This part carries a brushless motor at the end of a quadcopter's tubular arm. Datum: the motor's axis and the arm's centreline.

- The motor's base sits 5 mm above the centreline on four M3 screws from below, on a 25 mm circle at 45° to the arm. A clip 6.4 mm across sits on the shaft's end.
- The arm is 22 mm in diameter and ends 26 mm inboard of the axis. Its top has a hole for a 2.5 x 6 mm pin, 33 mm inboard, which must keep the motor upright.
- A cap under the arm has M2.5 threads 29.5 and 36.5 mm inboard, 15.2 mm to each side.
- The pod's two 2.2 mm screws pass upward 15 mm inboard, 22 mm to each side.
- A speed controller's top lies 3 mm below the centreline; the 6 mm foam pad on it must be lightly squeezed.
- The pod's roof leaves 16 mm above the centreline at the arm.
- Thrust 18 N, torque 0.5 N m. 400 a year.

Motor face and arm grip must stay square to each other, so both are milled in one piece of 6061-T6.

The motor sits on a 3 mm plate whose underside is 2 mm above the centreline. That leaves 5 mm for the 6 mm foam. A 9 mm centre hole clears the shaft's clip, and two ears reach out to the pod's screws.

Behind the plate, a 14 mm long half saddle fits over the arm. It stops 0.25 mm above the centreline, so the four screws squeeze the tube before seat and cap can meet. A 6 mm wide rib on top rises to 14.5 mm, under the pod's roof. It gives the pin 3.5 mm of metal above the tube, and its hole is 0.02 mm under size, so the pin stays in.

The plate is weakest where it joins the saddle. Its 7 x 18 mm window leaves 18 mm of width, but the bore for the arm leaves only about 15 mm at the joint: 18 N x 26 mm gives 21 MPa.

CAD program (CadQuery, mm):

```python
"""Motor seat."""

import math
import cadquery as cq

CLEAR = {1.6: 1.8, 2: 2.2, 2.5: 2.7, 3: 3.2}  # ISO 273 clearance holes: medium for M1.6, fine for the others
PIN_FIT = 0.02
MOTOR_R = 350
ARM_D = 22
ARM_ROOT_R = 44
ARM_L = 280
CLAMP_GAP = 0.5
POD_BOSS = (-15, 22)
SEAT_TOP, SEAT_T, SEAT_PAD_D = 5, 3, 36  # the motor seat and its cap
SADDLE_END = ARM_ROOT_R + ARM_L - MOTOR_R
SADDLE_L = 14
SADDLE_D = 25
SADDLE_W = 36
SEAT_WINDOW_X = SADDLE_END + 5
SEAT_PIN_X, SEAT_RIB_W, SEAT_RIB_TOP = SADDLE_END - SADDLE_L / 2, 6, 14.5
SADDLE_SCREWS = [(SADDLE_END - x, y) for x in (3.5, 10.5) for y in (-15.2, 15.2)]
MOTOR_PCD = 25
DOWEL_D = 2.5


def polar(r, angle):
    return r * math.cos(math.radians(angle)), r * math.sin(math.radians(angle))


MOTOR_HOLES = [polar(MOTOR_PCD / 2, 45 + 90 * k) for k in range(4)]
POD_BOSSES = [(POD_BOSS[0], side * POD_BOSS[1]) for side in (-1, 1)]


def saddle(side, ear, rib=False):
    """Half a clamp round the arm, with ears of that thickness."""
    section = cq.Workplane("YZ", origin=(SADDLE_END, 0, 0))
    body = section.circle(SADDLE_D / 2).extrude(-SADDLE_L)
    body = body.union(section.rect(SADDLE_W, 2 * ear).extrude(-SADDLE_L))
    if rib:
        body = body.union(section.rect(SEAT_RIB_W, 2 * SEAT_RIB_TOP).extrude(-SADDLE_L))
    half = section.moveTo(0, side * (SADDLE_D + CLAMP_GAP) / 2).rect(SADDLE_W, SADDLE_D).extrude(-SADDLE_L)
    return (
        body.edges("|X")
        .filter(lambda e: 1 < abs(e.Center().y) < SADDLE_D / 2 - 0.1 and abs(e.Center().z) < SADDLE_D / 2)
        .fillet(2.1)
        .cut(section.circle(ARM_D / 2).extrude(-SADDLE_L))
        .intersect(half)
    )


plan = cq.Workplane("XY", origin=(0, 0, SEAT_TOP))
window = (
    plan.moveTo(SEAT_WINDOW_X, 0)
    .rect(7, 18)
    .extrude(-SEAT_T)
    .edges("|Z")
    .fillet(2.2)
)
dowel = (
    cq.Workplane("XY", origin=(SEAT_PIN_X, 0, SEAT_RIB_TOP))
    .circle((DOWEL_D - PIN_FIT) / 2)
    .extrude(-SEAT_RIB_TOP)
)

seat = (
    plan.circle(SEAT_PAD_D / 2)
    .extrude(-SEAT_T)
    .union(plan.moveTo(SADDLE_END / 2, 0).rect(-SADDLE_END, SADDLE_W).extrude(-SEAT_T))
    .union(plan.moveTo(POD_BOSS[0], 0).slot2D(2 * POD_BOSS[1] + 7, 7, 90).extrude(-SEAT_T))
    .edges("|Z")
    .filter(lambda e: abs(abs(e.Center().x - POD_BOSS[0]) - 3.5) < 0.01 and abs(e.Center().y) < 20)
    .fillet(3.2)
    .cut(plan.circle(4.5).extrude(-SEAT_T))  # clears the shaft's clip
    .cut(window)
    .union(saddle(1, SEAT_TOP, rib=True))
    .cut(dowel)
    .pushPoints(MOTOR_HOLES)
    .hole(CLEAR[3])
    .pushPoints(SADDLE_SCREWS + POD_BOSSES)
    .hole(CLEAR[2.5])
)

result = seat
```
